The aluminium forearm of a welding robot turns inside a lip seal at the elbow. The casting is too soft for the lip to run on, so it needs a separate track.

1. The forearm offers a seat Ø160.09 that ends at a shoulder.
2. The seal is 170 × 190 × 10. Its lip touches 7 mm behind that shoulder.
3. At assembly the forearm is pushed backward through the seal, which is already in place. The lip must survive that.
4. Surface speed is up to 0.5 m/s in both directions, with grease inside and grinding dust outside.
5. The track must stay tight in a workshop at 0 °C.
6. 400 a year.

Dust and a reversing lip call for a hard, ground surface. The ring is turned from C45 hollow bar, induction hardened, and ground in the bore and on the track.

It is Ø170 outside, Ø160 inside and 20 mm long. On the Ø160.09 seat that makes a shrink fit of 0.09 mm. Aluminium shrinks more than steel: from 20 °C down to 0 °C the fit loses about 160 × 11.5e-6 × 20 = 0.04 mm, so about half remains. At 20 °C the hoop stress stays below 0.09 / 160 × 210,000 = 118 MPa.

The rear end enters the seal first. It tapers by 3 mm on the radius over 8 mm, so the lip climbs instead of being cut. That leaves 11.5 mm of full diameter and a small chamfer at the shoulder, with the lip 5 mm clear of the taper.

The model, in build123d:

```python
"""Seal ring, turned about z, which points forward. The forearm's shoulder is at z = 189, and the end that enters the seal first at z = 169."""

from typing import NamedTuple
from build123d import *

LEAD_IN = 0.5
J4_SEAL = (170, 190, 10)
TRACK_BACK = 169
TRACK_FRONT = 189
TRACK_LEAD = (3, 8)
ROOT_R = 80


def point(axis, at, u=0, v=0):
    """A place given by its coordinate on an axis and the other two in their order."""
    return {"X": (at, u, v), "Y": (u, at, v), "Z": (u, v, at)}[axis[-1]]


def way(side):
    return Vector(point(side, -1 if side[0] == "-" else 1))


def outline(corners):
    """A sketch through corners (u, v), or (u, v, radius) where they are round."""
    with BuildSketch(mode=Mode.PRIVATE) as sketch:
        Polygon(*[c[:2] for c in corners], align=None)
        for u, v, radius in (c for c in corners if len(c) > 2 and c[2]):
            fillet(sketch.vertices().sort_by_distance((u, v, 0))[0], radius)
    return sketch.sketch


def turned(axis, profile, centre=(0, 0), mode=Mode.ADD):
    """Revolves a profile of (radius, coordinate) corners about a line along an axis."""
    out, along = Vector(point(axis, 0, 1, 0)), way(axis[-1])
    half = Plane(point(axis, 0, *centre), x_dir=out, z_dir=out.cross(along))
    return revolve(outline(profile).moved(half.location), Axis(half.origin, along), mode=mode)


class Round(NamedTuple):
    """A turned piece about z: (diameter, z to which it runs) from `start` upward, outside and inside. Free edges are chamfered."""
    start: float
    outside: list
    inside: list = ()
    chamfer: float = LEAD_IN


def stepped(start, steps, chamfer, inside=False):
    """The (radius, z) corners of a row of diameters, with a chamfer on each edge that stands out."""
    corners, z, out = [], start, -1 if inside else 1
    for k, (d, end) in enumerate(steps):
        before, after = (steps[k - 1][0] if k else None), (steps[k + 1][0] if k + 1 < len(steps) else None)
        r, cut = d / 2, lambda other: d > 0 and (other is None or (d > 10 and out * (d - other) > 3 * chamfer))
        corners += [(r - out * chamfer, z), (r, z + chamfer)] if cut(before) else [(r, z)]
        corners += [(r, end - chamfer), (r - out * chamfer, end)] if cut(after) else [(r, end)]
        z = end
    return corners


def lathe(shape):
    """Revolves a turned piece in the part that is being built."""
    bore = stepped(shape.start, shape.inside or [(0, shape.outside[-1][1])], shape.chamfer, inside=True)
    turned("Z", stepped(shape.start, shape.outside, shape.chamfer) + bore[::-1])


SEAL_RING = Round(TRACK_BACK, [(J4_SEAL[0], TRACK_FRONT)], [(2 * ROOT_R, TRACK_FRONT)])

r, (rise, length) = J4_SEAL[0] / 2, TRACK_LEAD
with BuildPart() as track:
    lathe(SEAL_RING)
    turned("Z", [(r - rise, TRACK_BACK), (r, TRACK_BACK), (r, TRACK_BACK + length)], mode=Mode.SUBTRACT)

result = track.part
```
